- Lets a pipetting head with 96 nozzles at 9 mm pitch reach every well of a 384-well plate, whose wells are 4.5 mm apart. It must serve 96-well plates too.
- It stands in a tray recess, 137.6 x 98.8 mm and 3 mm deep.
- From the recess's centre, two fixed pins stand at x ±50, y 0: 2 mm diameter, 3 mm high.
- On top: either plate, foot 127.76 x 85.48 mm, set in and lifted by hand.
- Plate positions wanted: central, and 2.25 mm off in both x and y, in all four combinations.
- The user lifts it and sets it down again between passes, so it needs something to grip above the tray.
- The plate's foot may stand at most 5 mm above the recess floor.
- Wiped with ethanol.
- Yearly need: 200.

Five positions from two plain pins need no moving parts: the floor has five holes for each pin, one central and four at 2.25 mm both ways. They are 2.2 mm wide, so a position is repeated within 0.1 mm. About 1 mm of metal remains between the central hole and its neighbours.

The floor is 3.5 mm thick, so the 3 mm pins never touch the plate. The nest above it is 128.4 x 86.2 mm, with relieved corners and a 0.6 mm chamfer as a lead-in.

The outside is 132.8 x 94 mm. Shifted by 2.25 mm either way it still clears the recess by 0.15 mm. At 7 mm high it stands 4 mm above the tray, enough for fingertips.

Milled from aluminium 6061-T6 and anodised. It weighs about 130 g, so it stays put when a plate is lifted out. The end walls are only 2.2 mm thick, which is acceptable as they carry no load.

CAD program (OpenSCAD, mm):

```openscad
// Plate adapter.

$fn = 96;

NEST = [128.4, 86.2];
NEST_LEAD = 0.6;
WELL = 9;
ADAPTER = [132.8, 94, 7];
ADAPTER_FLOOR = 3.5;
ADAPTER_PIN = [2, 8];
ADAPTER_PIN_X = 50;
QUADRANT = WELL / 4;
ADAPTER_RADIUS = 4;
eps = 0.01;

function corners(a, b, u = 0, v = 0) =
    [for (i = [-1, 1], j = [-1, 1]) [u + i * a / 2, v + j * b / 2]];

module plate() {
    straight = ADAPTER[2] - NEST_LEAD;
    hull()
        for (p = corners(ADAPTER[0] - 2 * ADAPTER_RADIUS, ADAPTER[1] - 2 * ADAPTER_RADIUS))
            translate(p) {
                cylinder(r = ADAPTER_RADIUS, h = straight);
                translate([0, 0, straight])
                    cylinder(r1 = ADAPTER_RADIUS, r2 = ADAPTER_RADIUS - NEST_LEAD, h = NEST_LEAD);
            }
}

// Pocket with relieved corners and a lead-in that widens to the top, depth above its floor
module nest(relief, depth) {
    straight = depth - NEST_LEAD;
    lead = NEST_LEAD + eps;

    linear_extrude(depth + eps)
        square(NEST, center = true);

    // Lead-in along the sides; the cones of the reliefs close its corners
    translate([0, 0, straight]) {
        linear_extrude(lead, scale = [1 + 2 * lead / NEST[0], 1])
            square(NEST, center = true);
        linear_extrude(lead, scale = [1, 1 + 2 * lead / NEST[1]])
            square(NEST, center = true);
    }

    for (p = corners(NEST[0] - 2 * relief, NEST[1]))
        translate(p) {
            cylinder(r = relief, h = depth);
            translate([0, 0, straight])
                cylinder(r1 = relief, r2 = relief + lead, h = lead);
        }
}

difference() {
    plate();

    for (x = [-ADAPTER_PIN_X, ADAPTER_PIN_X])
        for (p = concat([[0, 0]], corners(2 * QUADRANT, 2 * QUADRANT)))
            translate([x + p[0], p[1], -eps])
                cylinder(r = ADAPTER_PIN[0] / 2 + 0.1, h = ADAPTER[2] + 2 * eps);

    translate([0, 0, ADAPTER_FLOOR])
        nest(2, ADAPTER[2] - ADAPTER_FLOOR);
}
```
